On top of a hobby servo, a thin round tube has to sit square on a flat two-armed horn and turn with it. Your part goes between them.

Datum: the servo's axis, level with the underside of the horn's arms; y points back. The arms form one bar along y, 38 mm long, 7 mm wide and 2.5 mm thick, with round ends. The horn's screw head, 5 mm across, stands up to 3.1 mm. The tube is 11 mm across, its axis 9.2 mm up and in line with the arms. From y = 12.5 backward it wears a collar 13.2 mm across.

The turning parts weigh 10 g together and swing at up to 285 degrees a second, indoors. One a year. The tube must not rock or twist on the horn.

The part must key onto a flat bar below and a round tube above, with only 1.2 mm between them. That fine shape, needed once, suits black printed resin, with the tube's seat upward.

Below, a slot 7.2 mm wide and 2.5 mm deep drops over the arms, so the horn turns the saddle by its sides. Above, an 11 mm groove cradles the tube. The body is 10 mm wide and 5.5 mm high, which leaves 1.4 mm walls beside the arms and a groove about 8 mm wide at the top. With no ears or bosses, ties can go round the tube, saddle and arm together.

It reaches 24 mm forward, where a closed nose covers the arm's end, but only 12 mm back, to stop short of the collar. A 5.6 mm hole clears the screw head.

The model, in CadQuery:

```python
"""Saddle. It straddles the horn's arms and seats the tube. Origin: on the pan axis, level with the arms' underside."""

import cadquery as cq

M25_SINK = 5.6
GLUE = 0.1
HORN_T = 2.5
HORN_W = 7
HORN_L = 38
TUBE_D = 11
TUBE_L = 67
TUBE_UP = 9.2
SADDLE_W, SADDLE_H, SADDLE_FRONT, SADDLE_BACK = 10, 5.5, 24, 12

saddle = (
    cq.Workplane("XY")
    .center(0, (SADDLE_BACK - SADDLE_FRONT) / 2)
    .rect(SADDLE_W, SADDLE_FRONT + SADDLE_BACK)
    .extrude(SADDLE_H)
    .edges("|Z")
    .edges("<Y")
    .fillet(HORN_W / 2)
)
horn = cq.Workplane("XY").slot2D(HORN_L + 2 * GLUE, HORN_W + 2 * GLUE, 90).extrude(HORN_T)
tube = cq.Workplane("XZ").center(0, TUBE_UP).circle(TUBE_D / 2).extrude(TUBE_L, both=True)
sink = cq.Workplane("XY").circle(M25_SINK / 2).extrude(SADDLE_H)  # over the horn screw

result = saddle.cut(horn).cut(tube).cut(sink)
```
